An inductive switch on a moving carriage must open just before the end of travel, and it needs a target to see. The target mounts on the flat face of an end plate 34 mm wide. Measured inward from that plate's outer edge, M3 threads lie at 17 and 28 mm, level with the switch. The switch's centre must meet the target's edge at 82 mm and stay covered to 63 mm. Its 10 mm wide face runs beside the plate, 1 mm behind the plane of the plate's face, and senses steel reliably to 2.4 mm. A cable tray stands 5 mm in front of that plane. The whole assembly accelerates at up to 13 m/s² at right angles to it. We need 100 a year, two per machine.

The switch wants steel, so I laser-cut the flag from 1.52 mm DC01 and zinc it. It is a flat strip, 70 x 10 mm, as wide as the switch's face. Its inner end sits at 82 mm and sets the switching point; its outer end stops 12 mm short of the plate's edge.

Lying flat on the plate, it keeps the 1 mm sensing gap without a bend or spacer. An M3 cap head on top brings the stack to 4.5 mm, inside the 5 mm to the tray.

The strip overhangs the plate by 48 mm. At 13 m/s² its tip moves less than 0.002 mm, which the switch can't notice. Two 3.4 mm holes keep it from turning.

The model, in build123d:

```python
"""X limit flag."""

from build123d import *

METRIC = {3: (0.5, 3.4, 6.5, 5.5, 2.5), 4: (0.7, 4.5, 8, 7, 3), 5: (0.8, 5.5, 9.5, 8.5, 4), 6: (1, 6.6, 11, 10, 5), 8: (1.25, 9, 15, 13, 6), 10: (1.5, 11, 18, 16, 8)}
END_X = 425
LIMIT_AT = 253
X_SWITCH_X = 90
X_FLAG_W, X_FLAG_END, X_FLAG_SCREWS = 10, -12, (-28, -17)  # on the rear end plates, from their outer edge
THIN_SHEET = 1.52
CUT = Mode.SUBTRACT
DOWN = (Align.CENTER, Align.CENTER, Align.MAX)
WAYS = {"+x": (1, 0, 0), "-x": (-1, 0, 0), "+y": (0, 1, 0), "-y": (0, -1, 0), "+z": (0, 0, 1), "-z": (0, 0, -1)}


def about(size, middle=0):
    return middle - size / 2, middle + size / 2


def on(side, level, points):
    """Places on the face that looks toward side, z pointing out of it. A point gives the other two coordinates."""
    k = "xyz".index(side[1])
    return [Plane((*p[:k], level, *p[k:]), WAYS["+y" if k == 0 else "+x"], WAYS[side]).location for p in points]


def block(x, y, z, mode=Mode.ADD, r=0, along="z"):
    """A rectangle extruded between two limits on each axis; r rounds the corners that run along that axis."""
    plane, u, v, w = {"x": (Plane.YZ, y, z, x), "y": (Plane.ZX, z, x, y), "z": (Plane.XY, x, y, z)}[along]
    with BuildSketch(plane.offset(min(w))) as outline:
        with Locations((sum(u) / 2, sum(v) / 2)):
            Rectangle(abs(u[1] - u[0]), abs(v[1] - v[0]))
        if r:
            fillet(outline.vertices(), r)
    extrude(outline.sketch, abs(w[1] - w[0]), plane.z_dir, mode=mode)


def bored(places, d, depth):
    with Locations(*places):
        Cylinder(d / 2, depth, align=DOWN, mode=CUT)


with BuildPart() as flag:
    block((X_SWITCH_X + LIMIT_AT - END_X, X_FLAG_END), about(X_FLAG_W), (0, THIN_SHEET), r=1)
    bored(on("+z", THIN_SHEET, [(x, 0) for x in X_FLAG_SCREWS]), METRIC[3][1], THIN_SHEET)

result = flag.part
```
